A robot's brush deck hangs on two pairs of parallel links. On each side, one lug on the deck's front panel takes the two link pins. Please design it; left and right are the same, 400 a year.

Datum: floor under the rear axle; x rearward, z up, in mm. The pins are shoulder screws with a 10 mm shoulder and an M8 thread, at x −385, z 190 and x −440, z 95. Their shoulders stand on the lug's outer face, at 192 from the centre plane. The front panel is stainless. It rises at x −421 to z 98, slopes back to x −376, z 145, and runs on level to x −335.

When the deck hits an obstacle at full drive, each lug takes 450 N lengthwise. The place is wet and gets detergent.

It joins a stainless panel and stays wet, so I choose stainless 304: a flat 5 mm plate, laser-cut and welded on. No bend is needed, and the same blank serves both sides.

The rear edge copies the panel along its upright face, its slope and 24 mm of its top. That gives 36 + 65 + 24 = 125 mm of weld line and sets the lug's height and its place lengthwise by itself. Sideways it can still slide along the panel, so a jig holds its outer face at 192 from the centre plane for welding. The front edge runs nearly parallel to the line through the pins.

If the upper pin alone takes 450 N, it bends the lug where it meets the panel's top, 45 mm below. The plate is 79 mm wide there, so the stress is 450 × 45 / (5 × 79² / 6) = 4 MPa. Strength is no issue.

Both holes are 8.2 mm, for the thread only, so the 10 mm shoulder seats on the plate and the nut clamps it. At least 9 mm of metal surrounds each hole, and the free corners are rounded.

The part in CadQuery (millimetres):

```python
"""Deck lug. x and z are the brief's; the middle of its thickness is drawn at y = 0 and stands 189.5 to either side of the centre plane on the robot."""

import cadquery as cq

SHOULDER_HOLES = {8: 8.2, 12: 12.2}  # for the threads of ISO 7379 shoulder screws
UPPER_PIVOT, LOWER_PIVOT, LINK = (-495, 215), (-550, 120), (110, -25)
LUG_T = 5
DECK_PINS = [(x + LINK[0], z + LINK[1]) for x, z in (UPPER_PIVOT, LOWER_PIVOT)]
COWL = [(-440, 46), (-421, 46), (-421, 98), (-376, 145), (-335, 145)]


def corners(*points):
    """Selects the edges through the thickness at these corners of the outline."""
    first, second = [cq.selectors.NearestToPointSelector((x, 0, z)) for x, z in points]
    return first + second


lug = (
    cq.Workplane("XZ")
    .polyline([(COWL[1][0], 62), *COWL[2:4], (-352, COWL[3][1]), (-372, 204), (-397, 204), (-456, 102), (-450, 80)])
    .close()
    .pushPoints(DECK_PINS)
    .circle(SHOULDER_HOLES[8] / 2)
    .extrude(LUG_T / 2, both=True)
    .edges(corners((-372, 204), (-450, 80)))
    .fillet(10)
    .edges(corners((-397, 204), (-456, 102)))
    .fillet(12)
)

result = lug
```
